We need a buffer that ends the toe-down swing of a prosthetic ankle without a knock. It sits on a flat, upright lug face, 20 mm ahead of the ankle axis. Take as datum the centre of the spring rod's hole in that face, 36 below the axis.

The tube's mouth in the face is 11.3 across. The rod's eye, 5.5 thick, moves through the same place. It is 13.2 high at the back but tapers toward the tube, and within 2 mm of the face it is at most 12.2 high. The part that strikes is an ear in two halves, each covering 3 to 9 mm from the middle plane, from the datum's height upwards. It arrives parallel to the face and must come to rest 1.5 mm from it.

With a flat battery a heel strike puts 66 N m on the stop. Expect grease and some water. One per foot, 100 a year.

The ear lands only above the rod, so half a ring is enough: 9 mm outer radius, to match the ear's width, and an 11 mm bore. A notch 6.3 wide, reaching 6.6 up from the middle, lets the rod's eye pass. It leaves a bridge, 2 mm at its thinnest, that keeps the buffer in one piece for gluing.

I cut it by laser from 2 mm polyurethane sheet, 60 Shore D. It must stop the ear at 1.5 mm, so it works at a quarter of squeeze. The 66 N m acts some 32 mm from the axis, which makes about 2.1 kN. On the 57 mm² that the ear covers, that is about 36 MPa. A soft rubber would be pressed flat. Whether this grade holds 1.5 mm at that load has to be tested.

The part in CadQuery (millimetres):

```python
"""Stop arch. On the back of the lug, round the spring tube's mouth.
Drawn lying flat: x points up, the rod's axis is at x = y = 0, and the face at z = 2 is glued to the lug."""

import cadquery as cq

EAR_HALF = 9
EAR_GAP = 6
BUFFER_T = 2
ARCH_BORE = 11
ARCH_NOTCH = 6.6
GAP = 0.3

bore = cq.Workplane("XY").circle(ARCH_BORE / 2).extrude(BUFFER_T)

# for the rod's eye
notch = (
    cq.Workplane("XY")
    .rect(2 * ARCH_NOTCH, EAR_GAP + GAP)
    .extrude(BUFFER_T)
    .edges("|Z")
    .fillet(1)
)

arch = (
    cq.Workplane("XY")
    .moveTo(0, -EAR_HALF)
    .threePointArc((EAR_HALF, 0), (0, EAR_HALF))
    .close()
    .extrude(BUFFER_T)
    .cut(bore)
    .cut(notch)
)

result = arch
```
